4,500 a year: the sliding jaw that carries a gripper's finger. Datum: gripper axis (r) and guide floor (z), jaw closed; it moves 6.33 mm outward.

Guide: T-slot, foot 17.5×8.5, neck 10, top at z14.5, lidded to r11. Two more jaws sit at 120°.

Drive: a hook 9.93 wide, 3 thick, on a 4 mm web with 3.5 mm behind it. Its face crosses z0 at r16.6 and leans 41.5° from the axis, inward going up. It arrives from above and must draw in a jaw standing 1 mm out. Pull: up to 1,149 N axially.

Finger: M4 at r15.3 and r28.3; 5 mm key and Ø4×6 pin at r21.8; 200 N acts at z77.

Below: a 60° dovetail cam, 12.2 wide above, 9.4 below, 3.8 high, adjustable from the outer end at r32, clamped sideways by an M3×3 screw. The screw stands 0.3 mm out of the jaw's side, into a groove in the guide's wall, 1 mm deep from z0.6 to z4.2. An M5 switch at r28 must see only the cam. Greased; oil mist.

The jaw slides, hooks and carries a long lever, so it is 16MnCr5: milled from square bar, case-hardened, blackened, and ground on the guide faces, cross groove and pin seat.

The foot is 17.43 × 8.43 mm, 0.07 mm under the guide. Its inner corners are mitred by 3 mm to clear the neighbouring jaws.

The slanted slot is 3.2 mm deep for the 3 mm hook. The lips in front of it are 3 mm thick, with 0.6 mm root radii, because one jaw may take the whole pull. A 25° ramp on the lips catches the hook and draws the jaw in.

The finger pads lie at 12.8 mm and only the inner step rises to 14.35 mm, just under the lid. The 4 mm pin is pressed down to a shoulder, and a smaller hole below it lets a punch drive it out.

The dovetail is 15.5 mm long at its roof and 13.2 mm at the underside, so the jaw's own underside stays off the switch even when fully open.

The part in build123d (millimetres):

```python
"""Base jaw. Its origin is the underside of its inner end, and x points outward.

With the jaw closed, x0 lies at r3.5 from the gripper axis, and z0 lies 0.035 mm above the guide floor.
"""

from collections import namedtuple
from math import radians, tan
from build123d import *

Tapped = namedtuple("Tapped", "d pitch core thread drilled")
DRILL_POINT = 140
MOUTH = 0.2  # chamfer at the mouth of a hole
EDGE = 0.3  # chamfer on small edges, and lead-in
BODY_D = 64
BODY_R = BODY_D / 2
LAND = 60  # from a jaw to midway between it and the next
WEDGE_ANGLE = 41.5  # from the axis
HOOK_PLAY = 0.2  # taken up before the jaws grip
NECK_W = 10
FOOT_W = 17.5
FOOT_H = 8.5
GUIDE_PLAY = 0.07  # 0.045 once the housing is anodised
HOOK_T = 3
WEB_W = 4
ROOT_R, SLOT_FLOOR_R = 0.6, 0.8  # at the roots of hooks and lips, and beside the slot's floor
HOOK_R = 16.7  # where the slanted slot of a closed jaw leaves its underside
JAW_R = 3.5  # inner end, closed
JAW_L = BODY_R - JAW_R
JAW_W, JAW_FOOT_H = FOOT_W - GUIDE_PLAY, FOOT_H - GUIDE_PLAY
JAW_NECK_W, JAW_H, PAD_H, STEP_L = 9.8, 14.35, 12.8, 7.8
STEP_X = 1  # where the step begins
JAW_EDGE = 0.4
JAW_MITRE_W = 3  # clears the neighbouring jaws
JAW_MITRE_L = JAW_MITRE_W / tan(radians(LAND))
RUNOUT_H, RUNOUT_DEPTH = 0.8, 0.3  # run-out for the grinding wheel at the root of the neck
KEY_X, KEY_W, KEY_DEPTH = 18.3, 5, 2.3  # cross groove that locates a finger
FINGER_PITCH = 13
FINGER_TAP = Tapped(4, 0.7, 3.3, 6, 7.3)  # M4 for the finger's screws, depth
PIN_PROUD = 1.6
PIN_L = 6
PIN_SEAT_D, PIN_SEAT_DEPTH = 3.99, PIN_L - PIN_PROUD  # 4 P6, ground; the pin is pressed down to a shoulder
SLOT_W, SLOT_T, THROAT_W, LIP_T = NECK_W + 2 * ROOT_R, HOOK_T + HOOK_PLAY, WEB_W + 2 * ROOT_R, 3  # slanted T-slot
RAMP_X, RAMP_L, RAMP_ANGLE, RAMP_R = 0.4, 2, 25, 1.5  # lead-in on the lips; draws in a jaw that stands up to 1 mm too far out
DOVETAIL_W, DOVETAIL_H, DOVETAIL_ANGLE = 14, 4, 60
DOVETAIL_L, DOVETAIL_CORNER = 15.5, 5  # the jaw's own underside never comes over the switch
DOVETAIL_RUN = DOVETAIL_H / tan(radians(DOVETAIL_ANGLE))
CAM_SCREW_Z, CAM_CLAMP_X = 2.4, JAW_L - 2.6
CAM_CLAMP_TAP = Tapped(3, 0.5, 2.5, 3.5, 3.5)
BELOW = (Align.CENTER, Align.CENTER, Align.MAX)
OUTWARD = (Align.MIN, Align.CENTER, Align.MIN)
CUT = Mode.SUBTRACT


def from_side(angle, r, z, offset=0):
    """A place facing outward at that angle; its x runs round the body and its y is up."""
    return Rot(0, 0, angle) * Plane((r, offset, z), x_dir=(0, 1, 0), z_dir=(1, 0, 0)).location


def hook_plane(x, z):
    """A plane at the wedge's angle; x runs down its slope and z faces the jaw."""
    return Plane(Pos(x, 0, z) * Rot(0, 90 - WEDGE_ANGLE, 0))


def across(face):
    """The section through a hook or its slot; y faces the jaw."""
    return Plane(face.origin, x_dir=face.y_dir, z_dir=face.x_dir)


JAW_SLOT_FACE = hook_plane(HOOK_R - JAW_R, 0)
RAMP_END = Pos(RAMP_X, JAW_FOOT_H) * Rot(0, 0, -RAMP_ANGLE) * Pos(RAMP_L, RAMP_R)  # centre of its run-out, in the jaw's side view


def bore(d, depth, point=False):
    """A hole at each current location, with a flat floor or the drill's point."""
    Cylinder(d / 2, depth, align=BELOW, mode=CUT)
    if point:
        with Locations((0, 0, -depth)):
            Cone(0, d / 2, d / 2 / tan(radians(DRILL_POINT / 2)), align=BELOW, mode=CUT)


def countersink(d):
    """A 90 degree cone of that diameter at each current location."""
    Cone(0, d / 2, d / 2, align=BELOW, mode=CUT)


def tapped_hole(tap, mouth=MOUTH):
    """A tapped hole at each current location."""
    if tap.drilled > tap.thread:
        bore(tap.core, tap.drilled, point=True)
    bore(tap.d, tap.thread)
    if mouth:
        countersink(tap.d + 2 * mouth)


half, neck = JAW_W / 2, JAW_NECK_W / 2
with BuildPart() as jaw:
    # Foot
    with BuildSketch(Plane.YZ) as foot:
        Rectangle(JAW_W, JAW_FOOT_H, align=(Align.CENTER, Align.MIN))
        chamfer(foot.vertices(), JAW_EDGE)
    extrude(amount=JAW_L)
    with BuildSketch():
        Polygon((0, 0), (JAW_L, 0), (JAW_L, half - JAW_EDGE), (JAW_L - JAW_EDGE, half), (JAW_MITRE_L, half), (0, half - JAW_MITRE_W), align=None)
        mirror(about=Plane.XZ)
    extrude(amount=JAW_FOOT_H, mode=Mode.INTERSECT)

    # Neck: inner step, two finger pads and the cross groove between them
    with BuildSketch(Plane.XZ) as side:
        with Locations((STEP_X, 0)):
            Rectangle(JAW_L - STEP_X, PAD_H, align=(Align.MIN, Align.MIN))
            Rectangle(STEP_L - STEP_X, JAW_H, align=(Align.MIN, Align.MIN))
        with Locations((KEY_X, PAD_H)):
            Rectangle(KEY_W, 2 * KEY_DEPTH, mode=CUT)
        chamfer([side.vertices().sort_by_distance(p)[0] for p in ((STEP_L, JAW_H, 0), (KEY_X - KEY_W / 2, PAD_H, 0))], EDGE)
    extrude(amount=neck, both=True)
    chamfer(jaw.faces().filter_by(Plane.XY).sort_by_distance((JAW_L, 0, PAD_H))[0].edges(), JAW_EDGE)
    with Locations((0, neck, JAW_FOOT_H), (0, -neck, JAW_FOOT_H)):
        Box(JAW_L, 2 * RUNOUT_DEPTH, RUNOUT_H, align=OUTWARD, mode=CUT)

    # Slanted T-slot for the hook, and the ramp on its lips
    with BuildSketch(across(JAW_SLOT_FACE)) as slot:
        Rectangle(SLOT_W, SLOT_T, align=(Align.CENTER, Align.MAX))
        fillet(slot.vertices().group_by(Axis.Y)[-1], SLOT_FLOOR_R)
        fillet(slot.vertices().group_by(Axis.Y)[0], ROOT_R)
        Rectangle(THROAT_W, JAW_H, align=(Align.CENTER, Align.MAX))
        with Locations((0, -SLOT_T - LIP_T)):
            Rectangle(2 * JAW_W, JAW_H, align=(Align.CENTER, Align.MAX))
    extrude(amount=JAW_L, both=True, mode=CUT)
    with BuildSketch(Plane.XZ.offset((SLOT_W - ROOT_R) / 2)), Locations(RAMP_END * Pos(-RAMP_L, 0)):
        SlotCenterToCenter(2 * RAMP_L, 2 * RAMP_R)
    extrude(amount=-JAW_W, mode=CUT)

    # Dovetail for the cam, and its clamping thread
    for z, inset in ((0, DOVETAIL_RUN), (DOVETAIL_H, 0)):
        with BuildSketch(Plane.XY.offset(z)), Locations((JAW_L, 0)):
            RectangleRounded(2 * (DOVETAIL_L - inset), DOVETAIL_W - 2 * inset, DOVETAIL_CORNER - inset)
    loft(ruled=True, mode=CUT)
    with Locations(from_side(90, half, CAM_SCREW_Z, -CAM_CLAMP_X)):
        tapped_hole(CAM_CLAMP_TAP)

    # Finger threads and the pin's seat
    with Locations((KEY_X, 0, PAD_H)):
        with GridLocations(FINGER_PITCH, 0, 2, 1):
            tapped_hole(FINGER_TAP)
        with Locations((0, 0, -KEY_DEPTH)):
            bore(FINGER_TAP.core, PAD_H - KEY_DEPTH - DOVETAIL_H)  # for a punch to drive the pin out
            bore(PIN_SEAT_D, PIN_SEAT_DEPTH)
            countersink(PIN_SEAT_D + 2 * MOUTH)

result = jaw.part
```
